A robot's control boards, safety controller and radio, under 2 kg together, need one carrier at its rear that can be fitted as a unit. From the carrier's centre, two 8 mm walls support it at x ±164, with M4 threads in their top edges at y ±38; both walls rise 59 mm ahead of the centre. A deck joist stands on the carrier over each wall and may bring 1,000 N. Ten M3 standoffs hold the boards between x −144 and +144. The controller's M4 screws lie at x −272 and −182, the radio's at 192 and 264. A distance sensor with M4 threads 70 mm apart looks rearward, centred 18 mm above the wall tops. A stop button's 20 mm wide plug reaches to 50 mm behind the centre at x −143. Cables limit the length to x ±290. 300 a year.

A channel 560 mm long suits these places. It spans the walls and overhangs each by 112 mm, and its two 24 mm lips stiffen the overhangs that carry the controller and the radio.

It is 4 mm 5052 aluminium, which bends without cracking at the 5 mm inside radius. The thickness lets M3 and M4 threads be cut straight into the floor, so no nuts are needed underneath. Over the walls it is squeezed between joist and wall, so the 1,000 N hardly bends it.

Over its lips the tray is 104 mm deep. The front lip ends 52 mm from the centre, 7 mm short of the rising walls. The rear lip has two 4.5 mm holes, 18 mm up, and holds the distance sensor facing backward.

At x −143 the rear lip is cut away over 32 mm, and the floor to 42 mm from the centre. That leaves 6 mm on each side of the plug and 8 mm in front of it.

CAD program (CadQuery, mm):

```python
"""Board tray."""

import cadquery as cq

STRIP_Z = 208
STOP_X = -143
CLEAR = {3: 3.4, 4: 4.5, 5: 5.5, 6: 6.6, 8: 9, 10: 11}
WALL_X = 160
WALL_T = 8
TRAY_W = 560
TRAY_D = 100
TRAY_Z = 190
TRAY_T = 4
TRAY_BEND = 5
TRAY_LIP = 24
TRAY_HOLES = 76
TRAY_NOTCH = (32, 8)
MOTION_X = -82
MOTION_HOLES = [(u, v) for u in (-62, 62) for v in (-35, 35)]
CARRIER_BOARD_X = 74
COMPUTER_X = -22
COMPUTER_HOLES = [(u, v) for u in (-46, 46) for v in (-32, 32)]
CARRIER_BOARD_HOLES = [(COMPUTER_X + u, v) for u, v in COMPUTER_HOLES] + [(70, -35), (70, 35)]
RELAY_X = -227
RELAY_EARS = 90
RADIO_X = 228
RADIO_EARS = 72
REAR_SENSOR_HOLES = 70
SIDES = (-1, 1)
CORNERS = [(s, e) for s in SIDES for e in SIDES]


def grid_of(long, wide, at=(0, 0)):
    return [(at[0] + s * long / 2, at[1] + e * wide / 2) for s, e in CORNERS]


def pair_of(apart, at=(0, 0)):
    return [(at[0] + s * apart / 2, at[1]) for s in SIDES]


TRAY_SPOTS = grid_of(2 * WALL_X + WALL_T, TRAY_HOLES)
STANDOFF_SPOTS = [(MOTION_X + u, v) for u, v in MOTION_HOLES] + [(CARRIER_BOARD_X + u, v) for u, v in CARRIER_BOARD_HOLES]
TRAY_UNIT_SPOTS = pair_of(RELAY_EARS, (RELAY_X, 0)) + pair_of(RADIO_EARS, (RADIO_X, 0))
LIP_SPOTS = pair_of(REAR_SENSOR_HOLES, (0, STRIP_Z - TRAY_Z))

inside = (
    cq.Workplane("XY", origin=(0, 0, TRAY_T))
    .box(TRAY_W, TRAY_D - TRAY_T, TRAY_LIP - TRAY_T, centered=(True, True, False))
    .edges("|X and <Z")
    .fillet(TRAY_BEND)
)
notch = cq.Workplane("XY", origin=(STOP_X, -TRAY_D / 2, 0)).box(
    TRAY_NOTCH[0], 2 * TRAY_NOTCH[1], TRAY_LIP, centered=(True, True, False)
)
lip_holes = (
    cq.Workplane("XZ", origin=(0, -TRAY_D / 2, 0))
    .pushPoints(LIP_SPOTS)
    .circle(CLEAR[4] / 2)
    .extrude(TRAY_T, both=True)
)

tray = (
    cq.Workplane("XY")
    .box(TRAY_W, TRAY_D + TRAY_T, TRAY_LIP, centered=(True, True, False))
    .edges("|X and <Z")
    .fillet(TRAY_BEND + TRAY_T)
    .cut(inside)
    .cut(notch)
    .cut(lip_holes)
)
for d, spots in ((CLEAR[4], TRAY_SPOTS), (3, STANDOFF_SPOTS), (4, TRAY_UNIT_SPOTS)):
    tray = tray.cut(cq.Workplane("XY").pushPoints(spots).circle(d / 2).extrude(TRAY_T))

result = tray
```
